Two capacitors and two diode branches on this board double a transformer's output to as much as 5.7 kV DC, in a ventilated case that admits dust and air of up to 80% humidity. From the board's centre, M3 insulating posts hold it at (±26, ±50); the capacitors, 41.5 x 20 mm with 1 mm leads 37.5 mm apart along x, stand at (±22, 4), the diodes lie along x at (±19.5, -35), and wire tabs with two 1 mm pins 5 mm apart along x stand at (0, -41) for AC, (0, -18) for the midpoint, (43, 39) for output and (-27, 36) for return. Earthed metal lies at x = 64.5 and y = -58, other parts at x = -55 and y = 67; AC and midpoint differ by up to 3.1 kV, and 500 boards are needed a year.

Surface leakage is the main risk here, because dust and damp settle between points that are kilovolts apart. The board is 1.6 mm FR4, 100 x 110 mm, etched, routed, washed after soldering and conformally coated.

Three routed slots, 2 mm wide, lengthen the surface paths. One, 28 mm long, lies between the AC and midpoint tabs: the path between their pins grows from 22 mm to about 32 mm. The other two, each 18 mm long, cross beneath the diodes, so leakage from one end of a diode to the other must go round the slot.

Side by side, the capacitors take 85.5 mm of the width, which leaves 7 mm at each edge. The right edge stays 14.5 mm from the earthed wall.

Lead holes are 1.3 mm for 1 mm leads. The four mounting holes are 3.7 mm, so the board can be centred on its posts before it is tightened.

CAD program (FreeCAD, mm):

```python
"""HV board."""

import FreeCAD as App
import Part
from FreeCAD import Vector

BOARD_T, BOARD_R, BOARD_HOLE = 1.6, 1, 3.7  # a board is centred before its screws are tightened
LEAD_PLAY = 0.3
HV_W = 100
HV_D = 110
HV_HOLES = [(x, y) for x in (-26, 26) for y in (-50, 50)]
CAPACITORS = [(-22, 4), (22, 4)]
CAPACITOR_PINS, POWER_LEAD = [(-18.75, 0), (18.75, 0)], 1
HV_TABS, TAB_PINS = {"AC": (0, -41), "MID": (0, -18), "OUT": (43, 39), "GND": (-27, 36)}, [(-2.5, 0), (2.5, 0)]
DIODE_X, DIODE_Y = 19.5, -35
HV_SLOTS, HV_SLOT_W = [(0, -27, 28, 0), *[(side * DIODE_X, DIODE_Y, 18, 90) for side in (-1, 1)]], 2  # against creepage: x, y, length, turn


def spread(pins, places):
    return [(x + dx, y + dy) for x, y in places for dx, dy in pins]


def slot(x, y, length, turn):
    r = HV_SLOT_W / 2
    s = length / 2 - r
    wire = Part.Wire([
        Part.LineSegment(Vector(-s, -r, 0), Vector(s, -r, 0)).toShape(),
        Part.Arc(Vector(s, -r, 0), Vector(s + r, 0, 0), Vector(s, r, 0)).toShape(),
        Part.LineSegment(Vector(s, r, 0), Vector(-s, r, 0)).toShape(),
        Part.Arc(Vector(-s, r, 0), Vector(-s - r, 0, 0), Vector(-s, -r, 0)).toShape(),
    ])
    solid = Part.Face(wire).extrude(Vector(0, 0, BOARD_T))
    solid.Placement = App.Placement(Vector(x, y, 0), App.Rotation(Vector(0, 0, 1), turn))
    return solid


pins = spread(CAPACITOR_PINS, CAPACITORS) + spread(TAB_PINS, HV_TABS.values())

piece = Part.makeBox(HV_W, HV_D, BOARD_T, Vector(-HV_W / 2, -HV_D / 2, 0))
piece = piece.makeFillet(BOARD_R, [e for e in piece.Edges if e.BoundBox.ZLength > BOARD_T / 2])

cutters = [slot(*place) for place in HV_SLOTS]
cutters += [Part.makeCylinder(BOARD_HOLE / 2, BOARD_T, Vector(x, y, 0)) for x, y in HV_HOLES]
cutters += [Part.makeCylinder((POWER_LEAD + LEAD_PLAY) / 2, BOARD_T, Vector(x, y, 0)) for x, y in pins]

result = piece.cut(cutters)
Part.show(result)
```
